- Job: keep mist and drizzle out of a drone's battery hatch, between the hull's flat rim and the lid's stiffening ring.
- Origin: the hatch's centre, on the rim.
- Rim: flat from radius 138.5 to 150. On the hinge side the hatch is cut straight, and the flat begins at y = -130.5.
- Hinge: its leaf lies on the rim from y = -137.2 outward, 25 wide. The seal must pass inside it without a break.
- Lid ring: its underside stands 2.7 above the rim when shut, and up to 0.7 more at the sides, where the lid bows. It covers radius 138 to 148; on the hinge side its opening is cut straight too, and the ring begins at y = -129.
- Closing force: one hinge and one hand latch, 29 N at the latch.
- The hatch opens at every battery change, and the seal stays on the hull.
- Volume: 300 a year.

With so little closing force the seal must be soft, and with a bowing lid it must be tall. I choose closed silicone foam that needs about 12 kPa at a third of squeeze, die-cut in one piece so that there is no joint to leak. Adhesive holds it to the rim.

The section is 4.5 x 4.5. At a gap of 2.7 it is squeezed by 40%, and at 3.4 still by about 25%. The band is some 890 mm long, so it pushes back with roughly 890 x 4.5 x 0.012 = 48 N, shared between hinge and latch. A band twice as wide would double that, and the pull on the latch with it.

It runs from radius 140 to 144.5. On the hinge side it goes straight, from 131.5 to 136 off the centre, which leaves 1.2 mm to the hinge leaf. Corners of radius 20 take it round without a kink.

The model, in CadQuery:

```python
"""Gasket."""

import cadquery as cq

FLAT_CORNER = 20
GASKET_R, GASKET_FLAT, GASKET_W, GASKET_T = 140, 131.5, 4.5, 4.5  # soft silicone foam (12 kPa at a third), narrow and high to follow the lid's bow


def flatted(radius, flat):
    """A disc with a flat on the hinge side."""
    hinge_side = (
        cq.Workplane("XY")
        .center(0, -flat - radius / 2)
        .rect(2 * radius, radius)
        .extrude(GASKET_T)
    )
    return (
        cq.Workplane("XY")
        .circle(radius)
        .extrude(GASKET_T)
        .cut(hinge_side)
        .edges("|Z")
        .edges("<Y")
        .fillet(FLAT_CORNER)
    )


outer, inner = flatted(GASKET_R + GASKET_W, GASKET_FLAT + GASKET_W), flatted(GASKET_R, GASKET_FLAT)

result = outer.cut(inner)
```
